As a 1,300 mm wide blade climbs a wet mortared wall, this part leads: it peels off the thick surplus and sends it back over the blade's top flange into a trough behind. Measure from the blade's wall-side face. The flange reaches 32 mm back and is flat on top, except for its front 11.5 mm, which the blade's bend rounds off; it has nine 5.5 mm holes, 150 mm apart, 23 mm back. The main scraping edge below stands 12 mm forward, and this part must stay 2 mm behind that, with some adjustment. A stone may put the whole drag of 200 N on 50 mm of it. It wears, so it must be replaceable. We make 200 machines a year.

Mortar is wet, alkaline and abrasive, so this is 304 stainless sheet, 2 mm thick, laser-cut and bent once.

A flat foot, 27 mm wide, lies on the flange, and its front 6.5 mm juts out over the rounded corner. From it a lip rises at 45 degrees toward the wall and ends 10 mm in front of the blade's face, 2 mm behind the main edge. The slope lifts the peeled mortar and lets it slide back over the foot.

The lip's tip is 15 mm forward of the bend, and 21.5 mm forward of where the flange stops holding the foot up. With 200 N on 50 mm, the foot sees 4.3 N m on 33 mm³ there, about 130 MPa, which 304 bears without staying bent.

Nine slots, 8 mm long, match the flange's holes. With M5 screws they let the lip move 1.5 mm either way, so it can be set to the main edge and reset as it wears.

CAD program (build123d, mm):

```python
"""Shaving edge. Origin: on the flange's top, in the middle of the blade's length, 5 mm behind its wall-side face; Y runs toward the wall, Z up. It leads on the way up: the surplus that it peels off slides back over the flange and drops into the trough"""

from build123d import *

RIGHT = (1, 0, 0)
UP = (0, 0, 1)
CUT = Mode.SUBTRACT
CLEAR = {3: 3.4, 4: 4.5, 5: 5.5, 6: 6.6, 8: 9, 10: 11, 12: 13, 16: 16.5, 25: 25.5}
BLADE_L = 1300
BLADE_T = 5
BLADE_Y = 880
BLADE_Z = (1726, 1875)
BLADE_BROW = 32
EDGE_TIP = (897, 1700)
EDGE_SCREWS = [150 * i for i in range(-4, 5)]
SHAVER_T, SHAVER_TIP, SHAVER_SCREW_Y = 2, (EDGE_TIP[0] - 2, 1890), 862  # it leaves 2 mm for the scraping edge to press home


def outline(corners):
    """A polygon; a corner's third number is its radius."""
    with BuildSketch() as sketch:
        Polygon(*[c[:2] for c in corners], align=None)
        for c in corners:
            if len(c) == 3 and c[2]:
                fillet(sketch.vertices().sort_by_distance((*c[:2], 0))[0], c[2])
    return sketch.sketch


def folded(line, t, r):
    """The section of sheet t thick that lies left of the line, with inside radius r at every bend."""
    points = [Vector(*p) for p in line]
    ways = [(b - a).normalized() for a, b in zip(points, points[1:])]
    near, far = [], []
    for p, a, b in zip(points, ways[:1] + ways, ways + ways[-1:]):
        q, turn = p + Vector(-a.Y - b.Y, a.X + b.X) * t / (1 + a.dot(b)), a.cross(b).Z
        radii = (0, 0) if abs(turn) < 1e-9 else (r + t, r) if turn > 0 else (r, r + t)
        near.append((p.X, p.Y, radii[0]))
        far.append((q.X, q.Y, radii[1]))
    return outline(near + far[::-1])


def along_x(sketch, x0, x1, mode=Mode.ADD):
    extrude(Plane.YZ.offset(x0) * sketch, x1 - x0, dir=RIGHT, mode=mode)


def along_z(sketch, z0, z1, mode=Mode.ADD):
    extrude(Plane.XY.offset(z0) * sketch, z1 - z0, dir=UP, mode=mode)


def slot(length, width, turn=0):
    with BuildSketch() as sketch:
        SlotOverall(length, width, rotation=turn)
    return sketch.sketch


with BuildPart() as part:
    along_x(folded([(BLADE_T - BLADE_BROW, 0), (0, 0), (SHAVER_TIP[0] - BLADE_Y, SHAVER_TIP[1] - BLADE_Z[1])], SHAVER_T, SHAVER_T), -BLADE_L / 2, BLADE_L / 2)
    for x in EDGE_SCREWS:
        along_z(Pos(x, SHAVER_SCREW_Y - BLADE_Y) * slot(8, CLEAR[5], 90), 0, SHAVER_T, CUT)

result = part.part
```
